Design the upper half of a small folding quadcopter's body, which covers the electronics and caps four arm hinges. Heights z are from the ground; x and y are from the body's centre, y towards the tail. Hinge axes stand at x ±27.2, y -32.6 and x ±38, y 42. The arm roots there, 12.4 mm across, have their tops at z 50 and z 27. Each turns on a 6 mm post of the lower half that ends 0.15 mm higher, is bored 3.5 mm and takes a screw from below. The halves meet at z 50.5 ahead of y 11 and at z 27.5 behind y 13. A 3.5 mm power button rises at x 0.8, y -45. A battery with its top at z 32.7 slides out of the tail. Two more screws come up at x ±25, y -53, through bosses of the lower half that end at z 48. A light bar fills the nose up to z 52 ahead of y -65.5; the light board behind it, at y -63.5, ends at z 52.4. A roof panel, lit from below, seats at z 60.5 and snaps in with two 9 mm tabs at x ±14.5, y -14.4. Inboard of each arm root stands a leaf spring, its top 0.3 mm below the root's, which this half must keep down. A hard landing lifts a front root with 54 N. We need 100,000 a year.

The shell must hold down four turning arms and still be a thin, curved cover. At 100,000 a year that means injection moulding, in ABS with a 1.1 mm wall that follows the roof's details.

Over each root stands a thrust ring 10.4 mm across, 0.15 mm clear of the arm. A boss inside it seats on the post, so the screw clamps post and shell while the arm stays free. A 3.4 mm spigot goes on into the post's bore. The four spigots line up the halves and give the screws their thread. A landing lifts the ring at its edge, 5.2 mm from the axis, and the boss can pry on its far rim, 2.6 mm beyond the axis. So a front screw may take 54 x 7.8 / 2.6 = 162 N; with 3 mm of full thread, that makes about 10 MPa of shear, where ABS bears some 20 MPa. Two more screw bosses hold the nose.

The button's guide reaches down to z 53 and ends in a cone, which finds the button as the shell is lowered. A keel under the roof ends 0.3 mm above the battery and keeps it level as it slides. The passage under the tail's bridge costs one slide in the mould. The bridge itself is solid and nearly 3 mm thick at its front edge, so it cools last and its top can sink; a flat top at z 56.7 would leave 1.5 mm there.

The part in CadQuery (millimetres):

```python
"""Upper shell."""

import math
import cadquery as cq

WALL, RIB = 1.1, 1.1
DRAFT = math.tan(math.radians(1))
RIB_DRAFT = math.tan(math.radians(0.6))
PILOT = 1.35
BOSS_D = 3.8
FRONT_PIVOT = (27.2, -32.6)
FRONT_TOP = 50
REAR_PIVOT = (38, 42)
REAR_TOP = 27
ROOT_D = 12.4
HINGE_POST = 6
END_PLAY = 0.15
THRUST_D = 10.4
SPIGOT_D = 3.4
SPIGOT_Z = -3.2
NOTCH_DEPTH = 0.85
LEAF_T, LEAF_WIDTH, LEAF_R, LEAF_ANGLE, LEAF_FLANK = 0.6, 6, 2.4, 42, 0.3
LEAF_PRELOAD = 0.5
LEAF_FOOT = -6.3
LEAF_NOSE = 2 * (LEAF_R + LEAF_T / 2) * (1 - math.cos(math.radians(LEAF_ANGLE))) + LEAF_FLANK * math.sin(math.radians(LEAF_ANGLE))
LEAF_BACK = ROOT_D / 2 - NOTCH_DEPTH - LEAF_PRELOAD + LEAF_NOSE + LEAF_T  # from the hinge axis
BELLY = 17
REAR_SEAM_Z = REAR_TOP + 0.5
FRONT_SEAM_Z = FRONT_TOP + 0.5
SKY = 66
SEAM_STEP = (11, 13)  # the seam drops from the front level to the rear one
PLAN_LOW = [(13.3, -80, 30), (31.6, -69, 4), (33.6, -33, 100), (31.8, -8, 40), (28.8, 9, 40), (30, 30, 60), (29.8, 66, 12), (24, 75, 6)]
PLAN_HIGH = [(12.8, -76.9, 30), (30.1, -66.3, 4), (32.3, -33, 100), (30.5, -8, 40), (27.6, 9, 40), (27.8, 30, 60), (27, 51, 12), (15, 70.4, 6)]
ROOF = [
    (-84, 52.9, 4.8, 52.8, 6.6, 53.3, 19.8, 52.7, 20.8, 52.5, 51.5),
    (-76, 54.4, 6, 54.3, 7.9, 55.4, 20.2, 54.5, 21.2, 54, 52.3),
    (-66, 56, 7.3, 55.8, 9.3, 57.3, 20.9, 56.2, 21.8, 55.2, 52.8),
    (-52, 58.1, 9.2, 57.6, 11.4, 59.3, 21.8, 57.9, 22.7, 56.6, 52.7),
    (-36, 60.2, 12.4, 59.2, 14.8, 60.9, 22.8, 59, 23.7, 57.4, 52.3),
    (-26, 61.2, 15.8, 60.1, 18, 61.3, 23.2, 59, 24.2, 57.3, 52.1),
    (-20, 61.7, 17.6, 61.1, 19.6, 61.2, 22.4, 58, 24.2, 56.8, 52),
    (-14, 61.9, 18, 61.4, 20.4, 61.1, 22.2, 57.2, 24, 56.3, 51.7),
    (-2, 62.1, 15.6, 61.7, 18.2, 61.4, 20.6, 57.4, 23, 55.7, 51),
    (10, 61.8, 15, 61.4, 17.3, 61.1, 20, 57.8, 23, 54.8, 49.6),
    (20, 61.3, 14.5, 60.9, 16.7, 60.6, 21.4, 56.6, 24.4, 54, 47),
    (38, 60.1, 13.7, 59.7, 15.8, 59.4, 25.2, 52.4, 27.4, 49.4, 41),
    (56, 58.6, 13, 58.1, 15, 57.8, 24.4, 51.6, 26.8, 48.6, 40),
    (68, 57.4, 12.4, 56.7, 14.6, 56.3, 23.2, 50.6, 25.6, 48, 40),
    (80, 55.6, 12, 54.8, 14.2, 54.4, 22.6, 48.8, 25, 46.4, 39),
]
ROOF_EDGE, ROOF_STATIONS = 36, 42
DECK_FLOOR = [(11.4, -2.6, 55.5), (11.6, 54.5, 52)]  # half width, y, z at its two ends
DECK_RIM = [(17.4, -3.4, 64), (14.2, 61, 61)]
SHELF_Z, SHELF_HALF, BRIDGE_Y, BRIDGE_UNDER = 38, 8.5, 60.5, 55.2
SHOULDER = [(22, 13.5, 0), (30.8, 13.5, 1.6), (32.6, 22.4, 6), (45.2, 31.2, 6), (45.5, 52.8, 8), (22, 60, 0)]
SHOULDER_TOP = 30.5
PANEL = [(16.2, -21.8, 3), (20.1, -15.2, 3), (15.2, -5, 3)]
PANEL_SEAT = 60.5
VENTS = [[(23.8, -4, 0.4), (27.2, 4.6, 0.4), (23.6, 0.6, 0.4)], [(23.6, 2.4, 0.4), (26.9, 6.2, 0.4), (26.8, 17.4, 0.4), (23.8, 12, 0.4)]]
BROW = [(20.6, 15.4, 57.8), (27.3, 20.6, 54.6), (26.8, 41, 50.2)]  # the flat top of the hood behind each side's vents
PLATE_END = [(22.4, -40, 58.5), (23.2, -24.6, 59.8), (17.6, -26.6, 61.5)]  # the raised end of each side plate
SPINE = [(-3.3, 4.6, -49, 60.2), (-3.1, 5.6, -36, 61.6), (-3, 6.2, -21, 62.4)]  # left and right edge, y, height
SCOOP = [(-0.6, -70.4, 58.2), (13.6, -65.2, 58.1), (7.6, -38, 60.1), (1.2, -49, 59.4)]
BONNET_LINE = [(7.3, -35.4, 0), (7.8, -35.8, 0), (18.9, -21.2, 0), (18.4, -20.8, 0)]
EAR_D = 14.2  # round the front hinge
FLANK_WALL = [(31.4, -26.3), (31.9, -25.3), (22.7, -21.5), (26.7, 1.5), (29.4, 1.5), (28.6, 9), (26.9, 9), (21.4, -22.2)]  # stands on the lower half's rim behind the front hinges
SEAM_LUGS = [(30.5, -49.9), (23, -12)]  # they enter the lower shell's rim
NOSE_SCREW = (25, -53)
NOSE_BOSS_Z = 48
BAR_END = -65.5
BAR_LOW = 45.3
BAR_TOP = 52
BUTTON = (0.8, -45)
BUTTON_D = 3.6
BUTTON_TOP = 60.9
GUIDE_Z = 53
GUIDE_D = 6.8
GUIDE_MOUTH = 5
TAB_X = 14.5
TAB_Y = -14.4
TAB_LENGTH = 9
MAIN_OUTLINE = [(18.4, -49.6, 2), (18.4, -44.4, 0.9), (20.4, -44.4, 1), (20.4, -38.8, 1), (18.4, -38.8, 0.9), (18.4, -16.8, 0.9), (20.4, -16.8, 1), (20.4, 21.6, 1.5)]
LIGHT_Y = -63.5
LIGHT_SLOT_X = 21.5
LIGHT_OUTLINE = [(26, 41.2, 1), (28.8, 43.6, 1), (28.8, 52.4, 1)]
PACK_HALF = 18.5
PACK_Y = (-4.5, 78.5)
PACK_Z = (BELLY + WALL + 0.05, 32.7)
PACK_PLAY = 0.3


def shrunk(corners, by):
    """An anticlockwise outline of (x, y, radius) corners, moved inward."""
    out = []
    for before, (x, y, r), after in zip([corners[-1], *corners], corners, [*corners[1:], corners[0]]):
        a = cq.Vector(x - before[0], y - before[1]).normalized()
        b = cq.Vector(after[0] - x, after[1] - y).normalized()
        reach = by / (1 + a.dot(b))
        out.append((x - (a.y + b.y) * reach, y + (a.x + b.x) * reach, r and max(r - math.copysign(1, a.cross(b).z) * by, 0.2)))
    return out


def contour(points, radii):
    """A closed wire through points in space, its corners rounded."""
    points, turns = [cq.Vector(*p) for p in points], []
    for before, here, after, r in zip([points[-1], *points], points, [*points[1:], points[0]], radii):
        a, b = (before - here).normalized(), (after - here).normalized()
        half = a.getAngle(b) / 2
        run = r / math.tan(half)
        turns.append([here + a * run, here + (a + b).normalized() * (r / math.sin(half) - r), here + b * run] if r else [here])
    edges = []
    for turn, following in zip(turns, [*turns[1:], turns[0]]):
        edges += [cq.Edge.makeThreePointArc(*turn)] if len(turn) > 1 else []
        edges.append(cq.Edge.makeLine(turn[-1], following[0]))
    return cq.Wire.assembleEdges(edges)


def stack(*levels):
    """A solid through level outlines, each given as (corners, z, inset)."""
    wires = []
    for corners, z, by in levels:
        corners = shrunk(corners, by)
        wires.append(contour([(x, y, z) for x, y, _ in corners], [r for *_, r in corners]))
    return cq.Solid.makeLoft(wires, True)


def prism(corners, z0, z1, by=0, slope=0):
    """An outline carried from z0 to z1, narrowing by slope on the way."""
    return stack((corners, z0, by), (corners, z1, by + slope * abs(z1 - z0)))


def whole(half):
    """A symmetric outline from its right half, listed from nose to tail."""
    return [*half, *[(-x, *rest) for x, *rest in reversed(half)]]


def sided(corners, side):
    return corners if side > 0 else [(-x, *rest) for x, *rest in reversed(corners)]


def oblong(x0, x1, y0, y1, r=0):
    (x0, x1), (y0, y1) = sorted((x0, x1)), sorted((y0, y1))
    return [(x0, y0, r), (x1, y0, r), (x1, y1, r), (x0, y1, r)]


def brick(x0, x1, y0, y1, z0, z1, slope=0, r=0):
    return prism(oblong(x0, x1, y0, y1, r), z0, z1, slope=slope)


def along_x(profile, x0, x1):
    """A profile of (y, z) corners, drawn along x."""
    return cq.Workplane("YZ", origin=(x0, 0, 0)).polyline(profile).close().extrude(x1 - x0).val()


def rod(start, end, d, d_end=None):
    start, end = cq.Vector(*start), cq.Vector(*end)
    axis = end - start
    if d_end in (None, d):
        return cq.Solid.makeCylinder(d / 2, axis.Length, start, axis)
    return cq.Solid.makeCone(d / 2, d_end / 2, axis.Length, start, axis)


def post(at, z0, z1, d, slope=RIB_DRAFT):
    """A round post of diameter d at its tip z1, which widens by its draft toward its root z0."""
    return rod((*at, z0), (*at, z1), d + 2 * slope * abs(z1 - z0), d)


def pin(at, z0, z1, d, lead=0.4):
    """A post with a lead-in at its tip."""
    neck = z1 - math.copysign(lead, z1 - z0)
    return post(at, z0, neck, d).fuse(rod((*at, neck), (*at, z1), d, d - 2 * lead))


def lug(x0, x1, y0, y1, tip, root, lead=0.5):
    """A rib whose face x1 slopes away at its tip, to lead a piece in."""
    neck, plan = tip + math.copysign(2 * lead, root - tip), oblong(x0, x1, y0, y1)
    return stack((plan, root, -RIB_DRAFT * abs(root - neck)), (plan, neck, 0), (oblong(x0, x1 - math.copysign(lead, x1 - x0), y0, y1), tip, 2 * lead * RIB_DRAFT))


def faired(rows, count):
    """Rows at even steps of their first value, on curves through the given rows that never overshoot."""
    rates = [[(v - u) / (b[0] - a[0]) for u, v in zip(a, b)] for a, b in zip(rows, rows[1:])]
    slopes = [rates[0], *([2 * p * q / (p + q) if p * q > 0 else 0 for p, q in zip(a, b)] for a, b in zip(rates, rates[1:])), rates[-1]]
    out = []
    for i in range(count):
        s = rows[0][0] + (rows[-1][0] - rows[0][0]) * i / (count - 1)
        k = max(n for n in range(len(rows) - 1) if rows[n][0] <= s)
        h = rows[k + 1][0] - rows[k][0]
        t = (s - rows[k][0]) / h
        out.append([(1 + 2 * t) * (1 - t) ** 2 * a + t * (1 - t) ** 2 * h * p + t * t * (3 - 2 * t) * b + t * t * (t - 1) * h * q
                    for a, b, p, q in zip(rows[k], rows[k + 1], slopes[k], slopes[k + 1])])
    return out


def roof(by=0.0):
    """All that lies under the roof, or under a surface so much inside it."""
    sections = []
    for y, middle, *rest, edge in faired(ROOF, ROOF_STATIONS):
        half = [(ROOF_EDGE + 1, 10, 0), (ROOF_EDGE, edge, 0), *[(rest[k], rest[k + 1], 0) for k in (6, 4, 2, 0)]]
        points = [cq.Vector(x, y, z) for x, z, _ in shrunk([*half, (0, 2 * middle - rest[1], 0), *sided(half, -1)], by)]
        crown = cq.Edge.makeBezier(points[len(half) - 1:len(half) + 2])
        sides = points[len(half) + 1:] + points[:len(half)]
        sections.append(cq.Wire.assembleEdges([crown, *(cq.Edge.makeLine(a, b) for a, b in zip(sides, sides[1:]))]))
    return cq.Solid.makeLoft(sections)


def plan_at(z):
    share = (z - REAR_SEAM_Z) / (SKY - REAR_SEAM_Z)
    return [(x + (u - x) * share, y + (v - y) * share, r) for (x, y, r), (u, v, _) in zip(PLAN_LOW, PLAN_HIGH)]


def flanks(by=0.0):
    return stack(*[(whole(plan_at(z)), z, by) for z in (BELLY + 2 - by, SKY)])


def hinges():
    """Axis and height of the arm's top face of the four arms."""
    return [((side * x, y), top) for side in (1, -1) for (x, y), top in ((FRONT_PIVOT, FRONT_TOP), (REAR_PIVOT, REAR_TOP))]


def shelf(by=0.0):
    """The channel through the tail; it widens and falls a little toward its mouth."""
    (_, start, _), (top, _, high) = DECK_FLOOR[1], DECK_RIM[1]
    floor = whole([(SHELF_HALF + by, start + 1 - by, SHELF_Z + 0.3 - by), (SHELF_HALF + 0.8 + by, 100, SHELF_Z - 0.5 - by)])
    rim = whole([(top - 0.3 + 1.1 * by, start - 0.6 - by, high + 1), (top + 0.5 + 1.1 * by, 100, high + 0.2)])
    return cq.Solid.makeLoft([contour(level, [1 + by, 0, 0, 1 + by]) for level in (floor, rim)], True)


def deck(by=0.0):
    """The sunken rear deck."""
    (w0, y0, z0), (w1, y1, z1) = DECK_FLOOR
    (u0, v0, h0), (u1, v1, h1) = DECK_RIM
    floor = whole([(w0 + by, y0 - by, z0 - by), (w1 + by, y1 + 3 + by, z1 - by)])
    rim = whole([(u0 + 1.3 * by, v0 - by, h0), (u1 + 1.2 * by, v1 + by, h1)])
    return cq.Solid.makeLoft([contour(level, [1.5 + by, 0, 0, 1.5 + by]) for level in (floor, rim)], True)


def bridge():
    """What stays standing over the tail's channel."""
    return along_x([(BRIDGE_Y - 0.3, BRIDGE_UNDER), (101, BRIDGE_UNDER + 0.5), (101, SKY), (BRIDGE_Y + 0.6, SKY)], -20, 20)


def canopy(by=0.0):
    """The upper shell's outside, or a surface so much inside it."""
    recess = deck(by).fuse(shelf(by)) if by else deck().fuse(shelf()).cut(bridge())
    shoulders = [stack((sided(SHOULDER, side), REAR_SEAM_Z - 7 - by, by - 0.45), (sided(SHOULDER, side), SHOULDER_TOP - 0.8 - by / 2, by + 0.15),
                       (sided(SHOULDER, side), SHOULDER_TOP - by, by / 2 + 1)) for side in (1, -1)]
    return roof(by).intersect(flanks(by)).clean().fuse(*shoulders).cut(recess)


def below_seam():
    return along_x([(-130, FRONT_SEAM_Z), (SEAM_STEP[0], FRONT_SEAM_Z), (SEAM_STEP[1], REAR_SEAM_Z), (130, REAR_SEAM_Z), (130, -40), (-130, -40)], -90, 90)


def under_upper_shell():
    """All below the upper shell's rim, with the seat of light bar and lamps and the battery's mouth."""
    bar = brick(-40, 40, -90, BAR_END, BAR_LOW, BAR_TOP, slope=DRAFT)
    mouth = brick(-PACK_HALF - 0.4, PACK_HALF + 0.4, 68, 85, REAR_SEAM_Z - 1, PACK_Z[1] + PACK_PLAY, slope=DRAFT)
    return below_seam().fuse(bar, mouth)


def wedge(top, flare=0.4, depth=3, by=0.0):
    """A block with a flat, slanting top through the first three of its corners (x, y, z), or a surface so much inside it."""
    first, second, third = [cq.Vector(*p) for p in top[:3]]
    normal = (second - first).cross(third - first)

    def height(x, y):
        return first.z - by - (normal.x * (x - first.x) + normal.y * (y - first.y)) / normal.z

    outline = [(x, y, 0.3 + by / 3) for x, y, _ in shrunk([(x, y, 0) for x, y, _ in top], by)]
    return cq.Solid.makeLoft([contour([(x, y, height(x, y) - drop) for x, y, _ in corners], [r for *_, r in corners])
                              for corners, drop in ((outline, 0), (shrunk(outline, -flare), depth + by))], True)


def roof_details(by=0.0):
    """The bonnet's spine and scoop and the hoods behind the vents, or surfaces so much inside them."""
    stations = [(x0 + by, x1 - by, y + step * by, z - by) for (x0, x1, y, z), step in zip(SPINE, (1, 0, -3))]
    spine = cq.Solid.makeLoft([contour([(x0, y, z - 3), (x1 + 1.5, y, z - 3), (x1, y, z - 0.9), (x0 + 0.3, y, z)], [0, 0, 0, 0.4]) for x0, x1, y, z in stations], True)
    return [spine, wedge(SCOOP, by=by), *[wedge(sided(BROW, side), 0.3, 4, by) for side in (1, -1)]]


def skin(by=0.0):
    """The canopy with its details, so that the wall follows them."""
    return canopy(by).fuse(*roof_details(by))


def roof_openings():
    """What the outside's steel forms: the panel's seat, the vents and the line across the bonnet."""
    return [prism(whole(PANEL), PANEL_SEAT, SKY, -0.1, -DRAFT), prism(BONNET_LINE, 55, SKY).cut(roof(0.18)),
            *[prism(sided(vent, side), 47, SKY, 0.1, -DRAFT) for vent in VENTS for side in (1, -1)]]


def button_hole():
    """With a cone that finds the button as the shell comes down."""
    return post(BUTTON, GUIDE_Z - 1, BUTTON_TOP + 1, BUTTON_D + 0.2).fuse(rod((*BUTTON, GUIDE_Z - 0.2), (*BUTTON, GUIDE_Z + 1.4), GUIDE_MOUTH + 0.2, BUTTON_D))


def hinge_cap(at, top):
    """Over an arm's root: the thrust ring, the boss that seats on the post, its spigot, and the pegs that keep the detent's leaf down."""
    face, reach = top + END_PLAY, 8.6 if top == FRONT_TOP else THRUST_D / 2 - 0.5
    ring = post(at, top + 10, face, THRUST_D).cut(post(at, top - 1, top + 11, THRUST_D - 2 * RIB - 0.2))
    ribs = [brick(at[0] - u, at[0] + u, at[1] - v, at[1] + v, face + 0.6, top + 10, slope=-RIB_DRAFT) for u, v in ((0.45, reach), (THRUST_D / 2 - 0.5, 0.45))]
    pegs = [post((at[0] - math.copysign(LEAF_BACK - 0.1, at[0]), at[1] + way * 8), top + 10, top + LEAF_FOOT + LEAF_WIDTH + 0.2, 1.6) for way in (1, -1)]
    return [ring, *ribs, *pegs, post(at, top + 10, face, HINGE_POST - 0.8), pin(at, top + 1, top + SPIGOT_Z, SPIGOT_D)]


shell = cq.Workplane(obj=skin())
for side in (1, -1):
    shell = shell.union(cq.Workplane().add([
        wedge(sided(PLATE_END, side), 0.3, 4),
        post((side * FRONT_PIVOT[0], FRONT_PIVOT[1]), FRONT_SEAM_Z - 1, FRONT_SEAM_Z + 1.7, EAR_D, 0.1),
    ]))
shell = shell.cut(skin(WALL)).cut(under_upper_shell())

# the button's guide, the panel's seat, and the keel that keeps the battery level from the mouth on
inside = [post(BUTTON, SKY, GUIDE_Z, GUIDE_D), prism(whole(PANEL), PANEL_SEAT - WALL, SKY, -WALL, -RIB_DRAFT),
          brick(-0.45, 0.45, MAIN_OUTLINE[-1][1] + 1.4, PACK_Y[1], PACK_Z[1] + PACK_PLAY, SKY, slope=-RIB_DRAFT)]
for at, top in hinges():
    inside += hinge_cap(at, top)
for side in (1, -1):  # screw boss, flank wall, the rib over the light board, the roof panel's catch and the seam's lugs
    inside += [post((side * NOSE_SCREW[0], NOSE_SCREW[1]), SKY, NOSE_BOSS_Z, BOSS_D),
               prism(sided([(*p, 0) for p in FLANK_WALL], side), FRONT_SEAM_Z, SKY, slope=-RIB_DRAFT),
               brick(side * (LIGHT_SLOT_X - 0.5), side * (LIGHT_SLOT_X + 0.5), LIGHT_Y - 2, LIGHT_Y + 1, LIGHT_OUTLINE[-1][1] + 0.1, SKY, slope=-RIB_DRAFT),
               brick(side * (TAB_X + 0.2), side * (TAB_X + 0.2 + RIB), TAB_Y - 3.5, TAB_Y + 3.5, PANEL_SEAT - TAB_LENGTH + 0.2, PANEL_SEAT - 0.5, slope=-RIB_DRAFT)]
    for x, y in SEAM_LUGS:
        inside += [lug(side * (x - 1.7), side * (x - 0.1), y - 0.5, y + 0.5, FRONT_SEAM_Z - 2, SKY),
                   brick(side * (x - 1), side * (x + 0.8), y - 0.45, y + 0.45, FRONT_SEAM_Z + 0.1, SKY, slope=-RIB_DRAFT)]
shell = shell.union(cq.Workplane(obj=inside[0].fuse(*inside[1:]).intersect(skin(WALL / 2)).clean()))
shell = shell.cut(cq.Workplane().add(roof_openings()))

# the roof lamps shine through here
lamp_window = (
    cq.Workplane("XY", origin=(0, TAB_Y + 0.5, PANEL_SEAT - WALL - 0.5))
    .rect(2 * TAB_X + 0.24, 12)
    .extrude(WALL + 1)
    .edges("|Z")
    .fillet(1)
)
shell = shell.cut(lamp_window)

pilots = [post(at, top + SPIGOT_Z - 1, top + (4 if top == FRONT_TOP else 2.2), PILOT, 0) for at, top in hinges()]
pilots += [post((side * NOSE_SCREW[0], NOSE_SCREW[1]), NOSE_BOSS_Z - 1, NOSE_BOSS_Z + 6, PILOT, 0) for side in (1, -1)]
shell = shell.cut(cq.Workplane().add([*pilots, button_hole()]))

result = shell
```
